This floor closes a tube furnace's case from below, carries its electrics and bears the rails that hang underneath. Datum: middle of its underside.

- Fits inside welded walls, 597 x 367 mm.
- Stands on four M8 feet at (±258, ±145), with DIN 929 weld nuts on top.
- Rails: eight M6 press nuts (hole 8.75) at x = ±275, y = ±49 and ±91. Up to 200 N hangs at one end.
- Mounting rail: M4 press nuts (hole 5.4) at x = -122.5, 15 and 152.5, y = 30.
- Shield legs: 4.2 mm screws from below at (±232, ±95).
- Pressed M4 earth stud at (195, -90).
- Two fans in the rear wall draw air in through the floor: at least 40 cm² of opening, and it must cross the electrics.

Yearly need: 40.

The floor is the furnace's base plate, so it gets 2 mm DC01. It's laser-cut, folded into a tray and powder coated after welding.

Rims 16 mm high stand up on all four sides. They give the welds to the walls a flat lap and stiffen the edges. The hanging rails need that: their nuts' middles lie 21.5 mm inside the end rims, but 54 and 96 mm from the feet across the furnace, and the rims help carry the load over.

Air comes in through fifteen slots of 60 x 5 mm, 44 cm² in all. They lie in three rows near the front edge, at y = -111 to -139. The fans pull from the rear, so the air has to cross the electrics on its way.

The feet's holes are 10.5 mm, to take the centring collars of the weld nuts. Holes of 9 mm would clear M8, but they'd be 1.5 mm too small for the collars, so the nuts would stand off the sheet and couldn't be welded. The shield legs' holes are 4.5 mm. All holes are cut flat with the outline, so their pitch doesn't depend on the folds.

CAD program (FreeCAD, mm):

```python
"""Case floor."""

import FreeCAD as App
import Part
from FreeCAD import Vector

UP = Vector(0, 0, 1)


def pm(size, middle=0):
    return middle - size, middle + size


def grid(xs, ys):
    return [(x, y) for x in xs for y in ys]


def row(pitch, count, middle=0):
    return [middle + pitch * (k - (count - 1) / 2) for k in range(count)]


def vents(columns, rows, x, y):
    return grid(row(VENT_PITCH[0], columns, x), row(VENT_PITCH[1], rows, y))


def about(middles, spots):
    return [(u + x, v + y) for u, v in middles for x, y in spots]


SHEET = 1.5
STOUT = 2
CLEAR = {3: 3.4, 4: 4.5, 5: 5.5, 6: 6.6}
CLINCH_HOLE = {3: 4.2, 4: 5.4, 5: 6.4, 6: 8.75}
DIN_SCREWS = grid(row(137.5, 3), [0])
VENT_SLOT, VENT_PITCH = (60, 5), (80, 14)
CASE_L = 600
CASE_W = 370
INNER_X = CASE_L / 2 - SHEET
INNER_Y = CASE_W / 2 - SHEET
FEET, FOOT_HOLE = grid(pm(258), pm(145)), 10.5  # the weld nuts' collars sit in these holes
CASE_RIM = 16
CASE_VENTS = vents(5, 3, 0, -125)
CASE_STUD = (195, -90)
SHIELD_SCREWS = grid(pm(232), pm(95))
FURNACE_RAIL = (15, 30)
ROD_Y = 70
SUPPORT_HOLES = pm(21)
HANGER_X = 275
SUPPORT_SCREW_Y = [y + step for y in pm(ROD_Y) for step in SUPPORT_HOLES]
HANGER_SCREWS = grid(pm(HANGER_X), SUPPORT_SCREW_Y)


def holes(d, start, end, spots):
    return [Part.makeCylinder(d / 2, end - start, Vector(x, y, start)) for x, y in spots]


def slots(length, width, start, end, spots):
    r = width / 2
    a = length / 2 - r
    outline = Part.Wire([
        Part.LineSegment(Vector(-a, -r, start), Vector(a, -r, start)).toShape(),
        Part.Arc(Vector(a, -r, start), Vector(a + r, 0, start), Vector(a, r, start)).toShape(),
        Part.LineSegment(Vector(a, r, start), Vector(-a, r, start)).toShape(),
        Part.Arc(Vector(-a, r, start), Vector(-a - r, 0, start), Vector(-a, -r, start)).toShape(),
    ])
    slot = Part.Face(outline).extrude(UP * (end - start))
    return [slot.translated(Vector(x, y, 0)) for x, y in spots]


def folded(half, reach, height, t):
    """The rim on the +x side: a bend with an inside radius of one thickness, and the wall above it."""
    x, y = reach - 2 * t, half - 2 * t
    edge = Part.Face(Part.makePolygon([
        Vector(x, -y, 0), Vector(x, y, 0), Vector(x, y, t), Vector(x, -y, t), Vector(x, -y, 0),
    ]))
    bend = edge.revolve(Vector(x, 0, 2 * t), Vector(0, -1, 0), 90)
    end = half - t - 0.15
    wall = Part.makeBox(t, 2 * end, height - 2 * t, Vector(reach - t, -end, 2 * t))
    return [bend, wall]


def pan(length, width, height, t):
    """A floor with rims folded up, relieved and closed at the corners."""
    base = Part.makeBox(length - 4 * t, width - 4 * t, t, Vector(2 * t - length / 2, 2 * t - width / 2, 0))
    rims = []
    for side in range(4):
        half, reach = (length / 2, width / 2) if side % 2 else (width / 2, length / 2)
        rims += [piece.rotated(Vector(0, 0, 0), UP, 90 * side) for piece in folded(half, reach, height, t)]
    return base.multiFuse(rims).removeSplitter()


floor = pan(2 * INNER_X, 2 * INNER_Y, CASE_RIM, STOUT)
floor = floor.cut(
    holes(FOOT_HOLE, 0, STOUT, FEET)
    + holes(CLINCH_HOLE[6], 0, STOUT, HANGER_SCREWS)
    + holes(CLINCH_HOLE[4], 0, STOUT, about([FURNACE_RAIL], DIN_SCREWS))
    + holes(CLEAR[4], 0, STOUT, SHIELD_SCREWS)
    + holes(4, 0, STOUT, [CASE_STUD])
    + slots(*VENT_SLOT, 0, STOUT, CASE_VENTS)
)

result = floor
Part.show(result)
```
